- The outermost block of a moored underwater machine. It takes the mooring eye and one end of two rocking shafts.
- Datum: centre of the inner face, x across, y up.
- Mooring eye: M6 thread at (0, 0) on the outer side, pulling outward with 150 N, up to 20 mm off centre.
- Shafts at (±32, 0), in pressed bushes 14 mm outside and 10 mm long, flanged inward.
- A post 14 mm wide and 34 mm high butts on the inner face. It has M4 inserts at (0, ±11.5) and 3 mm dowels at (−3.8, 6) and (3.8, −6), standing 5 mm out.
- Each shaft's arm must stop at ±45° under 3 N m. Its pocket is open from 11 to 22.6 mm radius and begins 1.75 mm from the inner face. Its stop faces stand 60° either side of the line to the other shaft.
- Sun and fresh water. Six a year, without tooling.

Six pieces a year with no tooling budget means printing, and ASA for the sun. The mooring pull enters at the middle, so a solid bar 14 mm wide is left there. Round it the block is an open cup with 1.4 mm walls.

The eye screws into a brass insert, 7 mm across and 12 mm long, melted in from outside. A straight pull of 150 N puts 0.6 MPa on its surface. At 20 mm off centre it adds 3 N m, which presses the insert's ends into the plastic with about 18 MPa and needs a pull test. The block is 16 mm thick, which holds that insert and lets 25 mm screws reach 9 mm into the post.

The stops are lugs 7 mm high and 30° wide, from 13 to 21.5 mm radius. They see 174 N at 3 N m, or about 7 MPa at the root, and an 8 mm rib behind them joins the bush seats.

Bush seats and dowel holes are reamed in one jig, so the shafts line up with their far bearings.

The part in CadQuery (millimetres):

```python
"""End vertebra. The origin is the centre of the outer face; z points inward, and the inner face, the brief's datum, lies at z = 16."""

from math import cos, hypot, radians, sin, sqrt
import cadquery as cq

ROW = 32
COLLAR_D = 56
NARROW_WEB = 17
WEB_R = 6
EDGE, LEAD_IN = 0.6, 0.4
M4_CLEAR = 4.5
M6_INSERT = 7
END_SCREW = 11.5
DOWEL_SLIP = 3.03
DOWEL_DEPTH = 6
END_DOWEL = (3.8, 6)
END_VERTEBRA_T = 16
END_SEAMS = (2.4, 6)
SEAM_W = 1.2
SEAM_DEPTH = 0.2
END_BRIDGE_W = 14
WALL = 1.4
FLOOR = 1
SEAT_BOSS_D = 19
SEAT_D = 14
LUG_R0 = 13
LUG_R1 = 21.5
LUG_ANGLE = 15
LUG_H = 7
LUG_RIB = 8  # it runs from bush to bush, and holds both lugs upright when the arms strike them
ROWS = [(ROW, 0), (-ROW, 0)]
END_SPOTS = [(0, END_SCREW), (0, -END_SCREW)]
END_DOWELS = [(x, y) for x, y in (END_DOWEL, (-END_DOWEL[0], -END_DOWEL[1]))]


def polar(r, angle):
    return r * cos(radians(angle)), r * sin(radians(angle))


def mirrored(spots):
    """The same spots, seen from the other side of their piece."""
    return [(-x, y) for x, y in spots]


def level(z):
    return cq.Workplane("XY", origin=(0, 0, z))


def collars(web, z=0, inset=0):
    """The outline of the two collars and the web between them, drawn in by the inset."""
    r = COLLAR_D / 2 - inset
    w = web - inset
    # centre of the fillet between web and collar
    fy = web + WEB_R
    fx = ROW - sqrt((COLLAR_D / 2 + WEB_R) ** 2 - fy**2)
    # where the fillet meets the collar
    reach = hypot(fx - ROW, fy)
    tx, ty = ROW + r * (fx - ROW) / reach, r * fy / reach
    return (
        level(z)
        .moveTo(fx, w)
        .lineTo(-fx, w)
        .tangentArcPoint((-tx, ty), relative=False)
        .threePointArc((-ROW - r, 0), (-tx, -ty))
        .tangentArcPoint((-fx, -w), relative=False)
        .lineTo(fx, -w)
        .tangentArcPoint((tx, -ty), relative=False)
        .threePointArc((ROW + r, 0), (tx, ty))
        .tangentArcPoint((fx, w), relative=False)
        .close()
    )


def lugs(z, height):
    """Part of a ring at each bush, on the side that faces the other bush."""
    lug = (
        cq.Workplane("XY", origin=(ROW, 0, z))
        .moveTo(*polar(LUG_R0, 180 - LUG_ANGLE))
        .lineTo(*polar(LUG_R1, 180 - LUG_ANGLE))
        .threePointArc((-LUG_R1, 0), polar(LUG_R1, 180 + LUG_ANGLE))
        .lineTo(*polar(LUG_R0, 180 + LUG_ANGLE))
        .threePointArc((-LUG_R0, 0), polar(LUG_R0, 180 - LUG_ANGLE))
        .close()
        .extrude(height)
    )
    return lug.union(lug.mirror("YZ"))


def coring(web, thickness, *kept):
    """The hollow of a printed collar: all inside its wall but the ribs and what else is kept."""
    rib_l = COLLAR_D + WEB_R
    hollow = (
        collars(web, FLOOR, WALL)
        .extrude(thickness)
        .cut(level(FLOOR).pushPoints(ROWS).rect(rib_l, WALL).extrude(thickness))
        .cut(level(FLOOR).pushPoints(ROWS).rect(WALL, rib_l).extrude(thickness))
    )
    for shape in kept:
        hollow = hollow.cut(shape)
    return hollow


def seam(at, web=NARROW_WEB):
    return (
        level(at)
        .rect(3 * COLLAR_D, 2 * COLLAR_D)
        .extrude(SEAM_W)
        .cut(collars(web, at, SEAM_DEPTH).extrude(SEAM_W))
    )


def vertebra(web, thickness, *kept):
    """Two bush seats, with the lugs that stop the arms."""
    bosses = level(FLOOR).pushPoints(ROWS).circle(SEAT_BOSS_D / 2).extrude(thickness)
    rib = level(FLOOR).rect(2 * ROW, LUG_RIB).extrude(thickness)
    return (
        collars(web)
        .extrude(thickness)
        .faces("<Z")
        .edges()
        .chamfer(EDGE)
        .cut(coring(web, thickness, *kept, bosses, lugs(FLOOR, thickness), rib))
        .union(lugs(thickness, LUG_H))
        .copyWorkplane(level(thickness))
        .pushPoints(ROWS)
        .cskHole(SEAT_D, SEAT_D + 2 * LEAD_IN, 90)
    )


end_bridge = level(FLOOR).rect(END_BRIDGE_W, 2 * NARROW_WEB).extrude(END_VERTEBRA_T)

inner_face = level(END_VERTEBRA_T)
block = (
    vertebra(NARROW_WEB, END_VERTEBRA_T, end_bridge)
    .copyWorkplane(inner_face)
    .pushPoints([(0, 0)])
    .hole(M6_INSERT)
    .copyWorkplane(inner_face)
    .pushPoints(END_SPOTS)
    .hole(M4_CLEAR)
    .copyWorkplane(inner_face)
    .pushPoints(mirrored(END_DOWELS))
    .cskHole(DOWEL_SLIP, DOWEL_SLIP + 2 * LEAD_IN, 90, DOWEL_DEPTH)
)
for at in END_SEAMS:
    block = block.cut(seam(at))

result = block
```
